This part closes one side of a sweeper's broom chamber and comes off when the broom is changed. The datum is the broom's axis at its normal height.
- The side plate's opening reaches 146 mm ahead and behind and 150 mm up; it is open below.
- A bearing cup of 69 mm diameter passes through. It swings about a pivot 230 mm ahead and 65 mm up, by 13° upward and 10° downward.
- M6 button-head screws (head 10.5 mm) stand in the side plate at 171 ahead/10 up, 139 ahead/160 up, 135 behind/160 up and 177 behind/60 up.
- A 440 mm rubber apron hangs on four M6 screws, 80 and 134 mm to either side and 58 mm down.
- A cover on the broom's arm moves 5.2 mm outside the side plate.
- Thrown grit, water; 600 a year.

Grit hits this door all day, yet it carries little load. A flat plate of 3.42 mm S235 does the job and leaves 1.8 mm to the moving cover. Everything on it is an outline or a hole, so the laser makes it in one pass, and paint protects it.

The slot follows the bearing cup's arc. It is drawn round circles 4 mm larger in radius than the cup at several heights, which leaves about 2.5 mm at the tightest place between them. It runs out through the lower edge.

The four fixings are keyholes. Each has a 6.6 mm slot that ends 9 mm lower in a 12 mm hole, wide enough for the screw's head. The broom's arm comes off first, with its cup and cover, since the door lies behind them. The fitter then slackens the screws, lifts the door 9 mm and takes it off without losing any. The foot is widened to 440 mm to carry the whole apron.

The part in OpenSCAD (millimetres):

```openscad
// Chamber door. Drawn from the floor under the sweeper's rear axle: -y is ahead, z up, x through the plate. The broom's axis lies at y = -385, z = 140.

$fn = 96;
eps = 0.01;

T_SHEET = 3.42;
CLEAR = 6.6;  // clearance holes, M6
CHAMBER_FOOT = 72;
DOOR_SCREWS = [[-556, 150], [-524, 300], [-250, 300], [-208, 200]];
DOOR_LIFT = 9;  // the doors lift off their slackened screws
KEYHOLE_D = 12;
SKIRT_Y = [-605, -165];
STRIP_Z = 82;
STRIP_W = 20;
SKIRT_STRIPS = [-107, 107];
SKIRT_HOLES = [-27, 27];
ROLLER_Y = -385;
ROLLER_R = 140;
PIVOT = [-615, 205];
ROLLER_LIFT = 13;
ROLLER_SINK = 10;
CUP_D = 69;

ROLLER_ARM = norm([ROLLER_Y, ROLLER_R] - PIVOT);
ROLLER_ANGLE = atan2(ROLLER_R - PIVOT[1], ROLLER_Y - PIVOT[0]);

function polar(length, angle) = length * [cos(angle), sin(angle)];

// The roller's axis, with its arms swung so far up.
function roller_at(swing) = PIVOT + polar(ROLLER_ARM, ROLLER_ANGLE + swing);

// The arc that rounds corner p between its neighbours a and b.
function corner_arc(a, p, b, r, steps = 24) =
    let (
        u = (a - p) / norm(a - p),
        v = (b - p) / norm(b - p),
        half = acos(u * v) / 2,
        centre = p + (u + v) / norm(u + v) * r / sin(half),
        start = p + u * r / tan(half) - centre,
        first = atan2(start[1], start[0]),
        sweep = sign(cross(v, u)) * (180 - 2 * half)
    )
    [for (k = [0 : steps]) centre + polar(r, first + sweep * k / steps)];

// A flat face from corners [u, v, radius].
module outline(corners) {
    n = len(corners);
    xy = [for (c = corners) [c[0], c[1]]];
    polygon([
        for (k = [0 : n - 1])
            each corner_arc(xy[(k + n - 1) % n], xy[k], xy[(k + 1) % n], corners[k][2])
    ]);
}

module holes(points, d) {
    for (p = points) translate(p) circle(d = d);
}

module chamber_door() {
    first = SKIRT_Y[0];
    last = SKIRT_Y[1];
    ear = STRIP_Z + STRIP_W / 2 + 2;

    rotate([90, 0, 90])
    linear_extrude(T_SHEET)
    difference() {
        outline([
            [first, CHAMBER_FOOT, 4], [last, CHAMBER_FOOT, 4], [last, ear, 4],
            [-198, ear, 6], [-198, 324, 15], [-540, 324, 15],
            [-540, 240, 10], [-570, 210, 10], [-570, ear, 6], [first, ear, 4]
        ]);

        // the slot follows the bearing cup's arc
        hull()
            for (swing = [-2 * ROLLER_SINK, -ROLLER_SINK, 0, ROLLER_LIFT])
                translate(roller_at(swing)) circle(r = CUP_D / 2 + 4, $fn = 192);

        for (p = DOOR_SCREWS)
            hull()
                holes([p, p - [0, DOOR_LIFT]], CLEAR);
        holes([for (p = DOOR_SCREWS) p - [0, DOOR_LIFT]], KEYHOLE_D);

        holes([
            for (strip = SKIRT_STRIPS, y = SKIRT_HOLES)
                [(first + last) / 2 + strip + y, STRIP_Z]
        ], CLEAR);
    }
}

chamber_door();
```
